A floor robot of 3 kg runs at 0.3 m/s and feels obstacles with a half-round bumper. Your part hangs that bumper on the chassis and closes its lower edge.

Datum: the floor under the robot's centre, front at −y.

- Bumper: outside radius 160, lower edge at z 34, ending near y 45. Its bosses for 2.2 mm screws lie on radius 155.2, at 28° and 83.5° either side of straight ahead.
- Chassis: four fixed posts, 5.6 across, at (±70, −123) and (±141, −16), with seats at z 31.9 and flanged screws at z 34.2. The chassis wall, at radius 148.7 to 151.4, has notches for the tabs, open upward from z 28: x 58.6 to 81.4 either side at the front, and y −45.4 to 1.9 on each flank.
- Motion: 4 mm straight back, and 0.8° each way about the front posts, so that a knock on one side moves that side alone.
- Return springs run at z 41 from chassis pegs at (±141, −38) toward the rear.
- Light gates at (±62, −117), open from below up to z 43, must tell left from right.

Nothing may hang below z 20. 50,000 a year.

The bumper has to slide and swing on four fixed posts, so the part is a half-round strip with four slotted tabs, moulded in ABS in one piece.

The tabs are 2 mm thick and fill the gap between seat and screw flange with 0.3 mm of play. The front slots are straight, 5.9 mm wide on the 5.6 mm posts and slightly longer than the stroke. The side slots end the stroke at 4 mm and are wider and skewed: at 107 mm behind the front posts, 0.8° moves a tab 1.5 mm sideways, and the slot gives it that room.

Pegs at y 16 take the springs. A 1.2 mm vane on each side stands ahead of its light gate's beam and reaches it after about 2 mm of travel, so each side reports for itself.

The strip hangs down to z 26 and covers the joint. Four 2.4 mm holes take the bumper's screws from below.

The model, in CadQuery:

```python
"""Bumper retainer."""

from math import cos, radians, sin, tan
import cadquery as cq

DRAFT = 0.6
SMALL_CLEAR = 2.4
EAR = 2.0  # thickness of the tabs
SIDES = (1, -1)  # left, right
RADIUS, TOP, RIM_Z = 160.0, 90.0, 26.0
BAND_TOP, BUMPER_END, BUMPER_TRAVEL, BUMPER_TURN = 34.0, 45.0, 4.0, 0.8
BUMPER_BOSSES = (28, 83.5)
BUMPER_BOSS_R = 155.2
GUIDES, GUIDE_D = [(70, -123), (141, -16)], 5.6
BUMPER_SPRING_X, BUMPER_SPRING_Y, BUMPER_SPRING_Z, PEG = 141.0, (-38.0, 16.0), 41.0, 3.0
VANE_X = 62.0
GATE_Y = -117.0
GATE_Z = 43.0


def lean(height, draft=DRAFT):
    return abs(height) * tan(radians(draft))


def pairs(*points):
    """The points on the left, then their mirror images on the right."""
    return [(s * x, y) for s in SIDES for x, y in points]


def bearing(angle, r):
    return r * sin(radians(angle)), -r * cos(radians(angle))


def make_bumper_retainer():
    """The grey lower strip; its four slotted tabs carry the bumper on the chassis, where it slides back and swings about the front pair."""
    low, front, side = BAND_TOP - EAR, GUIDES[0], GUIDES[1]
    base = cq.Workplane("XY", origin=(0, 0, low))

    # tabs
    tabs = (
        base.polyline([(front[0] - 9, -RADIUS), (front[0] + 9, -RADIUS), (front[0] + 9, front[1] + 6), (front[0] - 9, front[1] + 6)])
        .close()
        .polyline([(side[0] - 6.8, -30), (RADIUS, -30), (RADIUS, -3), (side[0] + 3, -3), (side[0] + 3, BUMPER_SPRING_Y[1] + 4), (side[0] - 6.8, BUMPER_SPRING_Y[1] + 4)])
        .close()
        .extrude(EAR)
        .intersect(cq.Workplane("XY").circle(RADIUS - 1).extrude(TOP))
    )

    # band, cut off behind by a drafted face
    behind = (
        cq.Workplane("YZ")
        .polyline([(BUMPER_END - 0.8, TOP + 1), (200, TOP + 1), (200, RIM_Z - 1), (BUMPER_END - 0.8 + lean(TOP - RIM_Z + 2), RIM_Z - 1)])
        .close()
        .extrude(200, both=True)
    )
    band = (
        cq.Workplane("XZ")
        .polyline([(RADIUS, BAND_TOP), (RADIUS - 0.1, RIM_Z + 1.4), (RADIUS - 1.1, RIM_Z), (RADIUS - 2.1, RIM_Z), (RADIUS - 2.2, low), (RADIUS - 3.8, low), (RADIUS - 3.8, BAND_TOP)])
        .close()
        .revolve(360, (0, 0, 0), (0, 1, 0))
        .cut(behind)
    )
    retainer = band.union(tabs).union(tabs.mirror("YZ"))

    # The side slots end with the stroke. They are skewed, so that a knock on one side or flank takes that side back alone
    r, sway = GUIDE_D / 2 + 0.15, (side[1] - front[1]) * sin(radians(BUMPER_TURN))
    skew = [(0, -0.15), (sway, 0.15 - BUMPER_TRAVEL), (0, 0.15 - BUMPER_TRAVEL), (-sway, -0.15)]
    front_slots = (
        base.pushPoints(pairs((front[0], front[1] - BUMPER_TRAVEL / 2 - 0.25)))
        .slot2D(BUMPER_TRAVEL + 0.2 + 2 * r, 2 * r, 90)
        .extrude(EAR)
    )
    side_slot = (
        base.polyline([(side[0] + u, side[1] + v) for u, v in skew])
        .close()
        .offset2D(r, "arc")
        .extrude(EAR)
    )
    retainer = retainer.cut(front_slots).cut(side_slot).cut(side_slot.mirror("YZ"))

    # screw holes
    holes = (
        base.pushPoints(pairs(*[bearing(a, BUMPER_BOSS_R) for a in BUMPER_BOSSES]))
        .circle(SMALL_CLEAR / 2)
        .extrude(EAR)
    )
    retainer = retainer.cut(holes)

    # spring pegs
    peg_height = BUMPER_SPRING_Z + 4 - low
    pegs = (
        base.pushPoints(pairs((BUMPER_SPRING_X, BUMPER_SPRING_Y[1])))
        .circle(PEG / 2 + lean(peg_height))
        .extrude(peg_height, taper=DRAFT)
    )

    # vanes
    vane_height = GATE_Z - 1.5 - low
    g = lean(vane_height)
    vanes = (
        base.pushPoints(pairs((VANE_X, GATE_Y - 6)))
        .rect(1.2 + 2 * g, 8 + 2 * g)
        .extrude(vane_height, taper=DRAFT)
    )
    return retainer.union(pegs).union(vanes)


result = make_bumper_retainer()
```
